Users of a manual vacuum valve read the gate's position from a pin that rides with the drive nut along a slot in the housing, and the same pin stops the nut from turning. Measured from the nut's axis, the pin's seat is a flat at 18 mm in an 8 mm recess with an M6 hole tapped 8 mm deep below it, and the hard-anodised aluminium housing runs from 19 to 25 mm with a straight slot 8 mm wide, through which the pin is fitted from outside. It slides 50 mm each way for 50,000 cycles in room air, is baked at 150 °C, and must survive a 3 N m twist at the end of travel, which is 3 N m / 22 mm = 136 N at the middle of the slot's wall; the yearly need is 400.

One small pin holds the nut against twist and shows the position. It is turned from brass C360, which cuts cleanly and slides on the hard-anodised slot without seizing.

- **Shank:** 7.9 mm in the 8 mm slot, so it runs freely with little twist. It is 7.2 mm long and carries the head just outside the tube.
- **Head:** 10 mm across and domed, wider than the slot, so it is easy to see. It clears the slot's edges by about 0.5 mm and does not rub the outside.
- **Thread:** M6, with a 4.7 mm relief under the shank so that the shoulder seats flat. This is the weakest section: 136 N x 5.5 mm / 10.2 mm³ = 73 MPa, which brass bears without yielding.
- **Driver slot:** 1.5 mm wide across the head, because the pin can only be reached from outside.

The model, in build123d:

```python
"""Indicator pin. Keeps the stem from turning and shows where the gate stands.

z = 0 is the shoulder on the nut's seat, 18 mm from the nut's axis, and z points outward.
"""

from build123d import *

DRIVER_W = 1.5
PIN_HEAD = 10
PIN_RIM = 0.5
PIN_DOME = 1.3
PIN_GAP = 0.2
PIN_SLOT = 8
PIN_SEAT = 18
PIN_THREAD = 6
PIN_THREAD_L = 6.5
PIN_DRIVER = 1.4
RELIEF_D, RELIEF_L = {4: 3, 6: 4.7}, 1.5  # behind the thread, by its size; this pin's is M6
PLAY = 0.1
TUBE_D = 50
PIN_L = TUBE_D / 2 + PIN_GAP - PIN_SEAT
UP = (Align.CENTER, Align.CENTER, Align.MIN)


def turned(*steps, bore=0, z=0):
    """A solid of (diameter, length) steps that rise from z."""
    with BuildPart(mode=Mode.PRIVATE) as part:
        with BuildSketch(Plane.XZ):
            for diameter, length in steps:
                with Locations((bore / 2, z)):
                    Rectangle((diameter - bore) / 2, length, align=Align.MIN)
                z += length
        revolve(axis=Axis.Z)
    return part.part


def stud(size, length):
    """The steps of a male thread and its relief."""
    return (size, length - RELIEF_L), (RELIEF_D[size], RELIEF_L)


rim, crown = PIN_L + PIN_RIM, PIN_L + PIN_RIM + PIN_DOME
with BuildPart() as pin:
    add(turned(*stud(PIN_THREAD, PIN_THREAD_L), (PIN_SLOT - PLAY, PIN_L), (PIN_HEAD, PIN_RIM), z=-PIN_THREAD_L))
    with BuildSketch(Plane.XZ):
        with BuildLine():
            TangentArc((0, crown), (PIN_HEAD / 2, rim), tangent=(1, 0))
            Polyline((PIN_HEAD / 2, rim), (0, rim), (0, crown))
        make_face()
    revolve(axis=Axis.Z)
    with Locations((0, 0, crown - PIN_DRIVER)):
        Box(PIN_HEAD, DRIVER_W, PIN_DRIVER, align=UP, mode=Mode.SUBTRACT)

result = pin.part
```
